The last gear in a robot vacuum's brush drive turns the roller at 1,100 rpm with 0.045 N m, or 0.19 N m when hair stalls it. Heights count from the gear case's face towards the roller, positive into the case. It meshes with an idler of 32 teeth, module 0.7, profile shift −0.3, whose axis is 18.9 mm away and whose teeth lie at 7.8 to 11.3 mm. It runs in two bronze bushes, one of 10 mm bore from 0.1 to 6.1 mm and one of 5 mm bore from 11.45 to 16.45 mm. The roller has a 5 mm square peg that reaches from −3 to 2.5 mm, must slide in and out by hand, and has a shoulder that bears on the gear's end at −2 mm. Dust lies outside the case, grease inside; a felt ring of 9.7 mm bore, held in the case from −0.9 to 0.1 mm, rubs on the gear beside the larger bush and keeps them apart. 100,000 a year.

An 18.9 mm centre distance at module 0.7 leaves 22 teeth for this gear, with a shift of +0.3 to match the idler. Moulded acetal, once greased, runs well on an acetal idler and in bronze bushes. At a stall the teeth carry 0.19 / 0.0077 = 25 N. With a form factor of 0.35 that is 25 / (3.5 × 0.7 × 0.35) = 29 MPa at the root, which acetal bears.

Gear, journals and coupling are one piece, so nothing can slip. The large journal is 9.86 mm in diameter, because it has to surround the square socket; about 1.1 mm of wall remains at the corners. The socket is 5.35 mm square, loose enough for the roller to go in by hand, and runs deeper than the peg to core out the thick middle. A shoulder 0.2 mm from the bush limits end play. The far end is a plain 4.9 mm journal.

The model, in build123d:

```python
"""Roller gear."""

import math
from build123d import *

ADD = Mode.ADD
CUT = Mode.SUBTRACT


def cos(degrees):
    return math.cos(math.radians(degrees))


THIN = 2.0
DRAFT = 0.6
MODULES = (0.5, 0.7, 0.8)
SHIFT = 0.3
GEAR_STEP = 7.8
GEAR_TOP = 11.3
AXLE_D = 5
BUSH_L = 5
JOURNAL_D = 10
JOURNAL_BUSH_L = 6
JOURNAL_BUSH_Z = 0.1
LID_BUSH_Z = GEAR_TOP + 0.15
OUTPUT_TEETH = 22
PEG = 5


def oblong(x0, x1, y0, y1, r=0, grow=0):
    with BuildSketch() as outline:
        with Locations(((x0 + x1) / 2, (y0 + y1) / 2)):
            size = abs(x1 - x0) + 2 * grow, abs(y1 - y0) + 2 * grow
            RectangleRounded(*size, r + grow) if r else Rectangle(*size)
    return outline.sketch


def plaque(at, length, width, r=0, grow=0):
    return oblong(at[0] - length / 2, at[0] + length / 2, at[1] - width / 2, at[1] + width / 2, r, grow)


def shape(*points):
    """A closed outline through corners (x, y); a point (x, y, "arc") is the middle of an arc."""
    corners = list(zip(points[-1:] + points[:-1], points, points[1:] + points[:1]))
    with BuildSketch() as outline:
        with BuildLine():
            add([Edge.make_three_point_arc(a, b[:2], c) if len(b) == 3 else Edge.make_line(b, c) for a, b, c in corners if len(c) == 2])
        make_face()
    return outline.sketch


def sharp_edges(body, sense, levels=()):
    """A body's outside (1) or inside (-1) corners; with levels, those that lie at these heights."""
    sides = {}
    for face in body.faces():
        for edge in face.edges():
            if not levels or any(all(abs((edge @ t).Z - z) < 0.001 for t in (0, 0.5, 1)) for z in levels):
                sides.setdefault(edge, []).append(face)
    bend = lambda edge, one, other: one.normal_at(edge @ 0.5).cross(other.normal_at(edge @ 0.5)).dot(edge % 0.5)
    return ShapeList(edge for edge, faces in sides.items() if len(faces) == 2 and sense * bend(edge, *faces) > 0.1)


def pad(outline, z0, z1, taper=DRAFT, on=Plane.XY, mode=ADD, r=0):
    """Extrudes outlines from z0 to z1, narrowing on the way by the taper; r rounds every edge but those at z0."""
    start, way, solids = on.offset(z0), on.z_dir * math.copysign(1, z1 - z0), []
    for face in [f for o in (outline if isinstance(outline, list) else [outline]) for f in o.faces()]:
        with BuildPart() as prism:
            extrude(start * face, abs(z1 - z0), dir=way)
            if taper:
                draft([f for f in prism.faces() if abs(f.normal_at().dot(way)) < 0.5], Plane(start.origin, z_dir=way), taper)
            if r:
                fillet([e for e in sharp_edges(prism, 1) if (e @ 0.5 - start.origin).dot(way) > 0.01], r)
        solids.append(prism.part)
    return add(solids, mode=mode)


def cut(outline, z0, z1, taper=DRAFT, on=Plane.XY, r=0):
    pad(outline, z0, z1, taper, on, CUT, r)


def turned(*profile, at=((0, 0),), mode=ADD):
    """Revolves a profile of (radius, z) about upright axes."""
    with BuildPart() as body:
        revolve(Plane.XZ * shape(*profile), Axis.Z)
    with Locations(*at):
        return add(body.part, mode=mode)


def peg(points, d, z0, z1, lead=0.3):
    """Straight pins from their root at z0 to a chamfered tip at z1."""
    way = math.copysign(lead, z1 - z0)
    turned((0, z0), (d / 2, z0), (d / 2, z1 - way), (d / 2 - lead, z1), (0, z1), at=points)


def teeth(module, count, shift, turn=0):
    """A 20 degree involute gear's outline, with a backlash of 0.16 module to the pair; a tooth points along x unless it is turned by so many pitches."""
    pitch, involute = module * count / 2, lambda a: math.tan(a) - a
    base, root, tip = pitch * cos(20), pitch + module * (shift - 1.25), pitch + module * (shift + 1)
    thick = (math.pi / 2 + 2 * shift * math.tan(math.radians(20)) - 0.08) / count + involute(math.radians(20))
    start, points = max(base, root), []
    flank = [(root,)] * (root < base) + [(start,), ((start + tip) / 2, "arc"), (tip,)]
    for k in range(count):
        for side in (-1, 1):
            for r, *kind in flank[::-side]:
                angle = 2 * math.pi * (k + turn) / count + side * (thick - involute(math.acos(min(base / r, 1))))
                points.append((r * math.cos(angle), r * math.sin(angle), *kind))
    return shape(*points)


ORIGIN = [(0, 0)]

r, shoulder = JOURNAL_D / 2 - 0.07, JOURNAL_BUSH_Z + JOURNAL_BUSH_L + 0.2
with BuildPart() as gear:
    pad(teeth(MODULES[1], OUTPUT_TEETH, SHIFT), GEAR_STEP, GEAR_TOP, 0)
    turned((0, -THIN), (r - 0.3, -THIN), (r, 0.3 - THIN), (r, shoulder), (5.8, shoulder), (5.8, GEAR_STEP), (0, GEAR_STEP))
    peg(ORIGIN, AXLE_D - 0.1, GEAR_TOP, LID_BUSH_Z + BUSH_L - 0.4)
    cut(plaque((0, 0), PEG + 0.35, PEG + 0.35), -THIN, GEAR_TOP - 2)

result = gear.part
```
